A small robot's wheel arm swings through 31° on one pin. Please design that pin; we need 600,000 a year, two for each robot.

Measure inward from the outer face of the arm's hinge tube. The tube runs from 0 to 19 and has a 4.1 bore, chamfered to 4.9 at the outer face, in which the arm must turn freely. A fixed plastic carrier follows from 19.15 to 31. Its hole is 3.92 across in the middle, from 23.6 to 26.4, and opens to 4.02 toward both ends. The pin is fitted from the arm's side, must stay in the carrier, and must keep the arm from sliding off. On that side, the nearest wall beside the pin stands 7.8 from the axis. Arm and carrier go into the robot with the pin already fitted; there, a fixed, slanting wall stands ahead of the tube's outer face: 3.9 off on the axis, and only 2.3 off at 3.3 to one side of it.

Spring, weight and drive together load the tube's middle with up to 30 N across the pin. There is dust, and now and then damp.

The carrier holds only one end, so the pin is a cantilever. From the tube's middle to the tight part of the carrier's hole is 14 mm. At 4 mm diameter, the stress is 30 × 14 / 6.3 = 67 MPa, which is low for steel.

Cold heading forms the pin from wire in one blow with almost no waste, which suits 600,000 a year. The head is 6.5 across and 1.3 high. It covers the bore's 4.9 mouth with 0.8 to spare all round and keeps the arm on. With the play under it, it stands 1.4 out from the tube, 0.9 short of the slanting wall.

The shank is 30.5 long. With 0.1 of play under the head, 11 mm of it stands in the carrier, where a knurl grips the plastic. A plain shank would be tight there by 0.08 at most, and could turn and work its way out as the plastic creeps. The knurl is straight, and rolled on after heading from 22 to 28 under the head. Its ridges are at most 4.05 across, zinc included: 0.13 more than the middle of the carrier's hole, but 0.05 less than the tube's 4.1 bore, which they must pass. Between the ridges 3.85 mm is left, where the stress is 30 × 14 / 5.6 = 75 MPa, still low. A 0.5 chamfer leads the pin in. Zinc plating keeps rust away.

The model, in FreeCAD:

```python
"""Pivot pin. z = 0 is the underside of the head, 0.1 outside the tube's outer face; inward is down."""

import FreeCAD as App
import Part
from FreeCAD import Vector

PIVOT_D = 4
KNURL_D, KNURL_Z = 4.05, (-28, -22)  # passes the tube's bore of 4.1, and grips in the carrier
GROOVES, GROOVE_DEPTH = 32, 0.1  # rolled in, they raise the ridges from the shank


def outline(*points):
    """A polygon."""
    return Part.Face(Part.makePolygon([*points, points[0]]))


def turned(profile):
    """A profile (radius, z) revolved about the z axis."""
    return outline(*[Vector(r, 0, z) for r, z in profile]).revolve(Vector(0, 0, 0), Vector(0, 0, 1), 360)


def headed_pin(d, length, head, high):
    """The half section of a headed pin that hangs from z = 0."""
    return [(0, -length), (d / 2 - 0.4, -length), (d / 2, 0.5 - length), (d / 2, 0), (head / 2, 0), (head / 2, high - 0.3), (head / 2 - 0.3, high), (0, high)]


PIVOT_PIN = headed_pin(PIVOT_D, 30.5, 6.5, 1.3)

pin = turned(PIVOT_PIN)

# Knurl
(foot, top), r, deep = KNURL_Z, KNURL_D / 2, GROOVE_DEPTH
pin = pin.fuse(Part.makeCylinder(r, top - foot, Vector(0, 0, foot))).removeSplitter()
groove = outline(
    Vector(r - deep, 0, foot),
    Vector(r + 0.05, -deep - 0.05, foot),
    Vector(r + 0.05, deep + 0.05, foot),
).extrude(Vector(0, 0, top - foot))
pin = pin.cut([groove.rotated(Vector(0, 0, 0), Vector(0, 0, 1), 360 * k / GROOVES) for k in range(GROOVES)])

result = pin
Part.show(result)
```
